A flat telemetry antenna has to be held beside the right front leg of a survey drone, and this part does it. The leg, a 16 mm tube, is gripped between two plates whose inner faces are 16 mm apart. Both plates have two 3.4 mm holes, 18 mm apart along the leg. Use the upper hole as datum, x down the leg and y away from it: the leg's axis is at y = -14, and from x = 2 on the plates end at y = 4.4.

The antenna is 88 x 34 x 9 mm and weighs 16 g. It lies parallel to the leg, centred at x = 46, y = 28, with two M3 threads 50 mm apart in its back. Its back should be level with the inner face of the outer plate, so that it looks outward past the plate's edge. Metal behind it would upset it. Landings jolt it. 60 a year.

The antenna rules out a metal bracket, and 16 g needs little strength, so this is PA12, printed from powder. At 60 a year there is nothing to gain from tooling.

A block 16 mm tall fills the gap between the leg plates, so the two M3 bolts clamp it solid and the plates can't bend inward. It starts 1.5 mm clear of the leg tube. From its outer side a 3.5 mm plate runs 101 mm along the leg and out to y = 44, giving the antenna a full-length seat level with the outer plate's inner face. Two 3.4 mm holes, 50 mm apart, take its screws from behind.

That plate overhangs well past the bolts, and landings would make it flap. A 4 mm rib underneath stiffens it: full depth beside the block, then tapering out over the next 46 mm.

CAD program (CadQuery, mm):

```python
"""Right antenna carrier.

x runs down the leg and y away from it, as in the brief, but from a point on the leg's axis: the upper hole, the brief's datum, is at (90, 14).
z points outward, from midway between the leg plates.
"""

import cadquery as cq

SIDES = (1, -1)
M3_HOLE = 3.4
LEG_D = 16
CARRIER_S, CARRIER_T, CARRIER_THICK, CARRIER_BOLTS, CARRIER_BOLT_T, CARRIER_RIB = (84, 185), (9.5, 58), 3.5, (90, 108), 14, 27
AERIAL_S = 136
AERIAL_T = 42
AERIAL_SCREW = 25

(s0, s1), (t0, t1), w = CARRIER_S, CARRIER_T, LEG_D / 2
root = CARRIER_BOLTS[1] + 6

plate = (
    cq.Workplane("XY")
    .workplane(offset=w - CARRIER_THICK)
    .polyline([(s0, t0), (s1, t0), (s1, t1), (s0 + 8, t1), (s0, t1 - 14)])
    .close()
    .extrude(CARRIER_THICK)
    .edges("|Z and >X and <Y")
    .fillet(3)
    .edges("|Z and >Y")
    .fillet(5)
) if False else (
    cq.Workplane("XY")
    .workplane(offset=w - CARRIER_THICK)
    .polyline([(s0, t0), (s1, t0), (s1, t1), (s0 + 8, t1), (s0, t1 - 14)])
    .close()
    .extrude(CARRIER_THICK)
    .edges("|Z and >Y")
    .fillet(5)
    .edges("|Z and >X and <Y")
    .fillet(3)
)

foot = cq.Workplane("XY").box(root - s0, 2 * (CARRIER_BOLT_T - t0), LEG_D).translate(
    ((s0 + root) / 2, CARRIER_BOLT_T, 0)
)

rib = (
    cq.Workplane("XZ", origin=(0, CARRIER_RIB, 0))
    .polyline([(s0 + 6, -w), (root, -w), (root + 46, w - CARRIER_THICK), (s0 + 6, w - CARRIER_THICK)])
    .close()
    .extrude(2, both=True)
)

holes = [(s, CARRIER_BOLT_T) for s in CARRIER_BOLTS]
holes += [(AERIAL_S + s * AERIAL_SCREW, AERIAL_T) for s in SIDES]

result = (
    plate.union(foot)
    .union(rib)
    .faces(">Z")
    .workplane(origin=(0, 0, 0))
    .pushPoints(holes)
    .hole(M3_HOLE)
)
```
